We need the housing of a flying mail server, carried under a drone and coloured red so that people find it. It stands on a metal floor with a 5 mm soft mat, and four M3 screws come up through that floor on 60 x 152 mm; their centre is the datum. Seen from the front, a side wall stands 52 mm to the right, while the left is open to 106 mm, for hands and leads. Inside go a battery (38 x 68 x 20 mm), a regulator (26 x 44 x 12 mm) and, above them, a 79 x 160 mm shelf with the computer, held by four 2.9 mm tapping screws on 73 x 150 mm. An antenna jack (6.5 mm hole), a data socket (8 mm), a charging socket (8.3 mm) and a switch (19.4 x 13.1 mm) must be within reach. A lid that comes off by hand closes the top. 100 a year; landings are rough.

A mould for 100 boxes a year would weigh on each one, and posts, feet and cut-outs cost nothing extra in printing. So the box is PA12, sintered and dyed red.

It measures 84 x 178 x 140 mm, with 1.4 mm walls and a 1.5 mm floor. Four feet, 5 mm high, reach through the mat to the metal, so the screws clamp nothing soft. Each has a melted-in M3 insert, since a machine screw would soon strip a thread in plastic.

Four posts carry the shelf at 55 mm, above battery and regulator. They are 9.2 mm thick and run into the side walls, which steadies them.

All four openings are in the left wall, where there is room for plugs and fingers.

A rim 6 mm wide and 3 mm thick stiffens the open top and gives the lid an edge to snap under. At 96 mm across, it stays clear of the right-hand wall. Both ends have shallow ribs.

CAD program (build123d, mm):

```python
"""Relay box. x and y are measured from the centre of the four floor screws, with the front toward -y; z = 0 is the underside of the box's floor, 5 mm above the metal floor."""

from build123d import *

MAT_T = 5
BOX = (84, 178, 140)
BOX_WALL = 1.4
BOX_CORNER = 5
BOX_FLOOR = 1.5
RIM_W, RIM_T, RIB_R, RIB_H, RIB_PITCH, RIBS = 6, 3, 6, 0.35, 6, 12
FEET = (60, 152)
FOOT_D = 10
INSERT_D = 4
CHARGE_AT = (-60, 13)
CHARGE_HOLE_D = 8.3
SHELF_Z = 55
SHELF_POSTS = (73, 150)
POST_D = 8
JACK_AT, JACK_HOLE_D, LINK_AT, LINK_HOLE_D, SWITCH_AT, SWITCH_HOLE = (-22, 36), 6.5, (-46, 26), 8, (-52, 85), (19.4, 13.1)  # the antenna jack is an SMA bulkhead jack
UP = (0, 0, 1)
DOWN = (0, 0, -1)
RIGHT = (1, 0, 0)
ON, UNDER = (Align.CENTER, Align.CENTER, Align.MIN), (Align.CENTER, Align.CENTER, Align.MAX)
SIDES = (1, -1)


def corners(size, x=0, y=0):
    return [(x + i * size[0] / 2, y + j * size[1] / 2) for i in SIDES for j in SIDES]


def drill(d, depth, way, *places):
    with Locations(*[Plane(Vector(p), z_dir=way).location for p in places]):
        Cylinder(d / 2, depth, align=ON, mode=Mode.SUBTRACT)


def ribs(length):
    """Shallow round ribs on both ends of the box."""
    with GridLocations(RIB_PITCH, length - 2 * (RIB_R - RIB_H), RIBS, 2):
        Circle(RIB_R)


wall = -BOX[0] / 2
with BuildPart() as box:
    with BuildSketch():
        RectangleRounded(*BOX[:2], BOX_CORNER)
        ribs(BOX[1])
    extrude(amount=BOX[2])
    with BuildSketch(Plane.XY.offset(BOX[2])):
        RectangleRounded(BOX[0] + 2 * RIM_W, BOX[1] + 2 * RIM_W, BOX_CORNER)
    extrude(amount=-RIM_T)
    with BuildSketch(Plane.XY.offset(BOX_FLOOR)):
        RectangleRounded(BOX[0] - 2 * BOX_WALL, BOX[1] - 2 * BOX_WALL, BOX_CORNER - BOX_WALL)
    extrude(amount=BOX[2], mode=Mode.SUBTRACT)
    with Locations(*corners(FEET)):
        Cylinder(FOOT_D / 2, MAT_T, align=UNDER)
    with Locations(*corners(SHELF_POSTS)):
        Cylinder(POST_D / 2 + 0.6, SHELF_Z, align=ON)
    drill(INSERT_D, MAT_T + 0.5, UP, *[(x, y, -MAT_T) for x, y in corners(FEET)])
    drill(2.3, 9, DOWN, *[(x, y, SHELF_Z) for x, y in corners(SHELF_POSTS)])
    drill(JACK_HOLE_D, BOX_WALL, RIGHT, (wall, *JACK_AT))
    drill(LINK_HOLE_D, BOX_WALL, RIGHT, (wall, *LINK_AT))
    drill(CHARGE_HOLE_D, BOX_WALL, RIGHT, (wall, *CHARGE_AT))
    with Locations((wall, *SWITCH_AT)):
        Box(4 * BOX_WALL, *SWITCH_HOLE, mode=Mode.SUBTRACT)

result = box.part
```
